We need 6,000 covers a year to close the encoder room at the back of a servo motor to IP54. The housing in front of it is an 89 mm square with 59 mm flats and a notch of 6 mm radius at each corner; it offers an 80 mm register bore 4 mm deep, an O-ring of 1.5 mm cord in a seat 84 mm across and 1.15 deep, and four M4 threads, 8.5 mm deep, at (±24, ±39) from the shaft axis. Leads bend round behind the encoder and need at least 8 mm of depth beyond the joint. A warning label reaching 34 mm from the axis must lie where it won't be scuffed. The cover carries no load but its screws, and comes off for service.

The cover is a thin shell with no working load, which suits pressure die casting in A380. Only the sealing face and the spigot are turned, with 0.5 mm of stock.

It is 14 mm deep. Under a 2.5 mm roof this leaves 10.3 mm for the leads. A spigot of 79.92 mm, 3 mm high, centres it in the 80 mm register and carries the O-ring until the cover is on; the flat face then squeezes the ring.

The label lies in a round recess 1.2 mm deep, 71 mm across its floor. The four countersinks are cast in, so they need no drilling, and M4 x 20 screws reach about 6.7 mm into the housing. Solid ears would shrink and draw porosity toward the sealing face, so I core pockets into them outside an 85 mm circle, leaving a 2 mm outer wall.

The model, in FreeCAD:

```python
"""Rear cover."""

import math

import FreeCAD as App
import Part
from FreeCAD import Vector

FRAME = 89
FLAT = 59  # width of each side between the notches
NOTCH_R = 6
EDGE_R = 1.2
COVER_L = 14
EAR_ACROSS, EAR_OUT = 24, 39  # each screw stands in an ear beside a notch
COVER_SPOTS = [(i * EAR_ACROSS, j * EAR_OUT) for i in (1, -1) for j in (1, -1)]
STOCK = 0.5  # on the turned faces
WALL_DRAFT = 1
CORE_DRAFT = 2
CAST_R = 2
LEAD_IN = 0.5
COVER_WALL = 2.5
COVER_EDGE_R = 0.5
DISH_D, DISH_FLOOR_D, DISH_DEEP = 74, 71, 1.2
SPIGOT_D, SPIGOT_BORE, SPIGOT_H = 79.92, 76, 3  # 0.08 of play in the register
SINK_D, SINK_DEEP, COVER_HOLE = 8.6, 0.7, 4.5  # for DIN 7991 M4
POCKET_WALL, POCKET_INNER_D, POCKET_FROM, POCKET_DEEP = 2, 85, 14.5, 11
POCKET_R = 0.8

ORIGIN = Vector(0, 0, 0)
AXIS_Z = Vector(0, 0, 1)


def slope(degrees):
    return math.tan(math.radians(degrees))


def rounded_wire(corners):
    """A closed wire through corners given as (point, fillet radius)."""
    arcs, ends = [], []
    for k, (p, r) in enumerate(corners):
        if not r:
            arcs.append(None)
            ends.append((p, p))
            continue
        u = (corners[k - 1][0] - p).normalize()
        v = (corners[(k + 1) % len(corners)][0] - p).normalize()
        half = u.getAngle(v) / 2
        start, end = p + u * (r / math.tan(half)), p + v * (r / math.tan(half))
        middle = p + (u + v).normalize() * (r / math.sin(half) - r)
        arcs.append(Part.Arc(start, middle, end).toShape())
        ends.append((start, end))
    edges = []
    for k, arc in enumerate(arcs):
        if arc:
            edges.append(arc)
        edges.append(Part.makeLine(ends[k][1], ends[(k + 1) % len(ends)][0]))
    return Part.Wire(edges)


def section(points, rounds=(), radius=CAST_R):
    """A half section (radius, z) to revolve about z; the corners whose numbers are in rounds are filleted."""
    return Part.Face(rounded_wire([(Vector(x, 0, z), radius if k in rounds else 0) for k, (x, z) in enumerate(points)]))


def turned(*args, **kwargs):
    return section(*args, **kwargs).revolve(ORIGIN, AXIS_Z, 360)


def frame_outline(z, inset=0):
    """The square with four rounded notches that the cover shares with the housing."""
    f, n = FRAME / 2 - inset, FLAT / 2 - inset
    points = [(f, n), (n, n), (n, f), (-n, f), (-n, n), (-f, n),
              (-f, -n), (-n, -n), (-n, -f), (n, -f), (n, -n), (f, -n)]
    return rounded_wire([(Vector(x, y, z), NOTCH_R + inset if abs(x) == abs(y) else EDGE_R - inset) for x, y in points])


def cast_spigot(d, high, stock):
    """A spigot on z = 0 with its stock, draft and root radius."""
    top, root = d / 2 + stock, d / 2 + stock + high * slope(3)
    return turned([(0, 0), (root + 1, 0), (root + 1, stock), (root, stock), (top, high + stock), (0, high + stock)], rounds=(3,), radius=0.8)


def pocket_outline(side, z, inset=0):
    """A pocket towards +y, from x = POCKET_FROM to x = side, outside the circle of POCKET_INNER_D."""
    r = POCKET_R - inset
    inner = POCKET_INNER_D / 2
    left, right = POCKET_FROM + POCKET_R, side - POCKET_R
    top = FRAME / 2 - POCKET_WALL - POCKET_R
    # Centres of the corner fillets
    low_left = Vector(left, math.sqrt((inner + POCKET_R) ** 2 - left ** 2), 0)
    low_right = Vector(right, math.sqrt((inner + POCKET_R) ** 2 - right ** 2), 0)
    in_left, in_right = Vector(low_left).normalize() * -1, Vector(low_right).normalize() * -1
    west, east, north = Vector(-1, 0, 0), Vector(1, 0, 0), Vector(0, 1, 0)
    corners = [(low_right, in_right, east), (Vector(right, top, 0), east, north),
               (Vector(left, top, 0), north, west), (low_left, west, in_left)]
    edges = []
    for k, (c, u, v) in enumerate(corners):
        edges.append(Part.Arc(c + u * r, c + (u + v).normalize() * r, c + v * r).toShape())
        if k < 3:
            following, w, _ = corners[k + 1]
            edges.append(Part.makeLine(c + v * r, following + w * r))
    middle = (in_left + in_right).normalize() * -(inner + inset)
    edges.append(Part.Arc(low_left + in_left * r, middle, low_right + in_right * r).toShape())
    wire = Part.Wire(edges)
    wire.translate(Vector(0, 0, z))
    return wire


def pocket(side):
    return Part.makeLoft([pocket_outline(side, STOCK),
                          pocket_outline(side, STOCK - POCKET_DEEP, POCKET_DEEP * slope(CORE_DRAFT))], True, True)


def cover_casting():
    """z = 0 is the face on the rear housing."""
    lean, nose = slope(3), SPIGOT_H + STOCK
    roof, sink, neck = DISH_DEEP + COVER_WALL - COVER_L, SINK_DEEP - COVER_L, COVER_HOLE / 2 + 0.4
    casting = Part.makeLoft([frame_outline(STOCK),
                             frame_outline(-COVER_L, (COVER_L + STOCK) * slope(WALL_DRAFT))], True, True)
    casting = casting.makeFillet(COVER_EDGE_R, [e for e in casting.Edges if e.CenterOfMass.z < 0.01 - COVER_L])
    casting = casting.fuse(cast_spigot(SPIGOT_D, SPIGOT_H, STOCK)).removeSplitter()
    casting = casting.cut(turned([(0, nose), (SPIGOT_BORE / 2, nose), (SPIGOT_BORE / 2 - (nose - roof) * lean, roof), (0, roof)], rounds=(2,)))
    casting = casting.cut(turned([(0, -COVER_L), (DISH_D / 2, -COVER_L), (DISH_FLOOR_D / 2, DISH_DEEP - COVER_L), (0, DISH_DEEP - COVER_L)], rounds=(2,)))
    # Cast countersinks for the four screws
    screw = turned([(0, -COVER_L), (SINK_D / 2 + SINK_DEEP * lean, -COVER_L), (SINK_D / 2, sink), (neck, sink + SINK_D / 2 - neck),
                    (COVER_HOLE / 2, STOCK), (0, STOCK)])
    for x, y in COVER_SPOTS:
        casting = casting.cut(screw.translated(Vector(x, y, 0)))
    # Pockets in the ears, outside the O-ring's land
    beside_screw = pocket(EAR_ACROSS - SINK_D / 2)  # short of the screws' bosses
    beside_notch = pocket(FLAT / 2 - POCKET_WALL)
    for one, angle in ((beside_screw, 0), (beside_notch, 90)):
        for half in (one, one.mirror(ORIGIN, Vector(1, 0, 0))):
            casting = casting.cut(half.rotated(ORIGIN, AXIS_Z, angle))
            casting = casting.cut(half.rotated(ORIGIN, AXIS_Z, angle + 180))
    return casting


spigot = SPIGOT_D / 2
cover = cover_casting().cut(turned([(0, SPIGOT_H), (spigot - LEAD_IN, SPIGOT_H), (spigot, SPIGOT_H - LEAD_IN), (spigot, 0),
                                    (FRAME, 0), (FRAME, 2 * SPIGOT_H), (0, 2 * SPIGOT_H)]))

result = cover.removeSplitter()
Part.show(result)
```
